Standing users read and set a chiller at this panel, which closes a 344.6 mm wide opening in the cabinet's front and may stand out by 40 mm at most. Above the panel's top crease the opening widens evenly, to 356.1 mm at 7.5 mm up, and the cabinet's cover begins 14 mm up. Positions are in mm to the right and up its face, from the middle of its top crease in the front's plane: displays of 40 x 26 at (-132.5, -32) and 60 x 26 at (79, -32); 15 mm square keys at (-72, -32) and (133, -66); lamps at (-105, -21) and three more at 7.5 pitch below; key lights at (114, -23.5) and (114, -41); a 7 mm knob bush at (133, -32); and a circuit board fixed at -156, -60 and 150 across, -13.5 and -76.5 up, with parts 8 mm tall. A 340 x 101.6 mm film covers the face, centred 56 below the crease; a ledge 109 mm vertically below the crease takes two M5 screws 10 and 140 to the right, 32 behind the front's plane; 2,000 a year.

The face leans back by 17° so that it looks up at the user. Over 109 mm of height that brings its foot 33 mm forward; 25° would need 51 mm, beyond the limit.

One sheet of 1.21 mm steel makes brow, face, chin and shelf. It is cut flat, so every window is made before bending, then bent, welded in and powder coated. The shelf lies on the ledge, with 6 mm holes for its screws. Turned cheeks close the sides at 344 mm, which leaves 0.3 mm each side in the opening. Above the crease the ends are mitred to meet the cabinet's uprights, where the panel is welded.

Display windows are 1 mm wider and 1 mm higher than the displays. Key windows are 16.6 mm square and leave 0.8 mm round each key. Lamps shine through 5.5 mm holes, and the knob's bush has an 8.2 mm one. Six 4.2 mm holes take clinched standoffs 8 mm long, so no screw shows under the film.

The part in build123d (millimetres):

```python
"""Console, drawn in its place in the cabinet: x runs to the user's left, y to the front, z up from the floor.
The middle of the top crease is at (0, 620, 541); FACE counts from there to the right and up the face."""

from itertools import pairwise
from math import cos, radians, sin, tan
from build123d import *

DEPTH = 620
T = 1.21
CORNER = 2 * T + 0.3  # a flange ends so far short of the next wall
SCREW_HOLE = 5.5
SIDE_X = 182
WALL_X = SIDE_X - T
CONSOLE_X, CONSOLE_TOP, CREASE, SHELF, SLOPE = 172, 552, 541, 432, 17
SHELF_Y = 580
FACE = Plane((0, DEPTH, CREASE), (-1, 0, 0), (0, cos(radians(SLOPE)), sin(radians(SLOPE))))
DIGIT_W, DIGIT_H = 20, 26
DISPLAYS = [((-132.5, -32), 2), ((79, -32), 3)]
LAMPS = [(-105, -21 - 7.5 * i) for i in range(4)]
BACKLIGHTS = [(114, -23.5), (114, -41)]
KEYS = [(-72, -32), (133, -66)]
KEY_W = 15
KNOB = (133, -32)
STANDOFFS = [(u, v) for u in (-156, -60, 150) for v in (-13.5, -76.5)]
X, Y, Z = Vector(1, 0, 0), Vector(0, 1, 0), Vector(0, 0, 1)
CUT = Mode.SUBTRACT


def at(point, z, x=None):
    """A place whose z axis points along z."""
    return Location(Plane(origin=point, x_dir=x or (Y if abs(z.X) > 0.5 else X), z_dir=z))


def on_face(place, height=0):
    return FACE.location * Pos(*place, height)


SHELF_SCREWS = [at((x, SHELF_Y + 8, SHELF), Z) for x in (-140, -10)]


def prism(plane, corners, start, end, mode=Mode.ADD):
    with BuildSketch(plane.offset(start)) as outline:
        Polygon(*corners, align=None)
    extrude(outline.sketch, end - start, dir=plane.z_dir, mode=mode)


def folded(plane, corners, start, end, t=T):
    """Bent sheet. The corners trace one face of its section; the metal lies to their left."""
    points = [Vector(c) for c in corners]
    left = [Z.cross(b - a).normalized() for a, b in pairwise(points)]
    inner = [p + (u + v) * (t / (1 + u.dot(v))) for p, u, v in zip(points, left[:1] + left, left + left[-1:])]
    with BuildSketch(plane.offset(start)) as section:
        Polygon(*points, *inner[::-1], align=None)
        for p, q, (u, v) in zip(points[1:], inner[1:], pairwise(left)):
            for corner, radius in zip((q, p) if u.cross(v).Z > 0 else (p, q), (t, 2 * t)):
                fillet(section.vertices().sort_by_distance(corner)[0], radius)
    extrude(section.sketch, end - start, dir=plane.z_dir)


def holes(places, d, reach=4):
    with Locations(*places):
        Cylinder(d / 2, 2 * reach, mode=CUT)


chin, tongue, brow = DEPTH + (CREASE - SHELF) * tan(radians(SLOPE)), CONSOLE_X - CORNER, WALL_X - CORNER
first, last = 2.5, 110  # the cheeks' ends, down the slope
top, foot = (on_face((0, -v), -3).position for v in (first, last))
with BuildPart() as console:
    folded(Plane.YZ, [(SHELF_Y, SHELF), (chin, SHELF), (DEPTH, CREASE), (DEPTH, CONSOLE_TOP), (DEPTH - 12, CONSOLE_TOP)], -brow, brow)
    for s in (-1, 1):  # mitres against the uprights
        prism(Plane.XZ, [(s * x, z) for x, z in ((tongue, 0), (tongue, CREASE + 0.6), (CONSOLE_X, CREASE + 0.6),
                                                 (brow, CONSOLE_TOP - 3), (brow, 0))], 0, -2 * DEPTH, CUT)
    folded(Plane(FACE.origin, FACE.x_dir, -FACE.y_dir), [(CONSOLE_X, -3), (CONSOLE_X, 0), (-CONSOLE_X, 0), (-CONSOLE_X, -3)], first, last)
    for x in (-CONSOLE_X, CONSOLE_X - T):
        prism(Plane.YZ, [(top.Y, top.Z), (foot.Y, foot.Z), (DEPTH - 10, foot.Z), (DEPTH - 10, top.Z - 2.4)], x, x + T)
    holes(SHELF_SCREWS, SCREW_HOLE + 0.5)
    with BuildSketch(FACE):
        for centre, digits in DISPLAYS:
            with Locations(centre):
                Rectangle(digits * DIGIT_W + 1, DIGIT_H + 1)
        with Locations(KEYS):
            Rectangle(KEY_W + 1.6, KEY_W + 1.6)
        for places, d in ((LAMPS + BACKLIGHTS, SCREW_HOLE), ([KNOB], 8.2), (STANDOFFS, 4.2)):
            with Locations(places):
                Circle(d / 2)
    extrude(amount=-T, mode=CUT)

result = console.part
```
